To keep a 9 mm toothed belt on its pulley in a robot's forearm, the open end of the pulley needs a rim that goes on after the teeth are cut. The aluminium pulley measures 38.7 mm over its teeth and the belt's back runs at 42.1; from the end of the teeth a hub of 33.04 diameter, with a 25 mm bore, stands out by 4.5, and the next piece begins at 5.5. The rim turns with the pulley at up to 4,500 rpm, sees only the light side push of a wandering belt, and must not work loose between 5 and 40 °C; the yearly need is 500.

A plain pressed ring is enough, and it leaves the teeth open at one end for the cutter. It is turned from hollow 6061-T6 bar. Because pulley and ring are both aluminium, the fit stays the same when they warm up.

The outside is 45 mm, so the ring stands about 1.5 mm above the belt's back and the belt cannot climb over it. Its edges are chamfered by 0.8 so that a wandering belt is led back and not cut.

The bore is 33.00 on the 33.04 hub. That 0.04 mm gives about 12 MPa in the seat, and over some 3.4 mm of length it holds about 600 N (12 × π × 33 × 3.4 × 0.15), against a side push of a few newtons. A thickness of 4 mm provides that length and ends 0.5 short of the hub's end, clear of the next piece.

CAD program (FreeCAD, mm):

```python
"""J5 pulley flange, drawn about the pulley's axis. The teeth end at z = 114.5, and the ring lies on the hub from there to 118.5."""

import FreeCAD as App
import Part
from FreeCAD import Vector

BELT_WIDTH = 9
J5_SHAFT_D = 25
J5_RIM_D, J5_RIMS = 45, (2, 4)  # the large pulley's flanges: the inner one is turned on it, the outer one pressed on
J5_BELT_X = 109


def turned(profile):
    """A closed profile of (diameter, z), revolved about the z axis."""
    points = [Vector(d / 2, 0, z) for d, z in profile]
    face = Part.Face(Part.makePolygon(points + points[:1]))
    return face.revolve(Vector(0, 0, 0), Vector(0, 0, 1), 360)


def steps(d, start, end, lead=0.5):
    """One side of a turned profile as (diameter, z), rising in z, with chamfered ends; a negative lead is for a bore."""
    return [(d - 2 * lead, start), (d, start + abs(lead)), (d, end - abs(lead)), (d - 2 * lead, end)]


PULLEY_WIDTH = BELT_WIDTH + 2
J5_TEETH_END, J5_HUB_D = J5_BELT_X + PULLEY_WIDTH / 2, J5_SHAFT_D + 8

outer = steps(J5_RIM_D, J5_TEETH_END, J5_TEETH_END + J5_RIMS[1], lead=0.8)
inner = steps(J5_HUB_D, J5_TEETH_END, J5_TEETH_END + J5_RIMS[1], lead=-0.3)

result = turned(outer + inner[::-1])
Part.show(result)
```
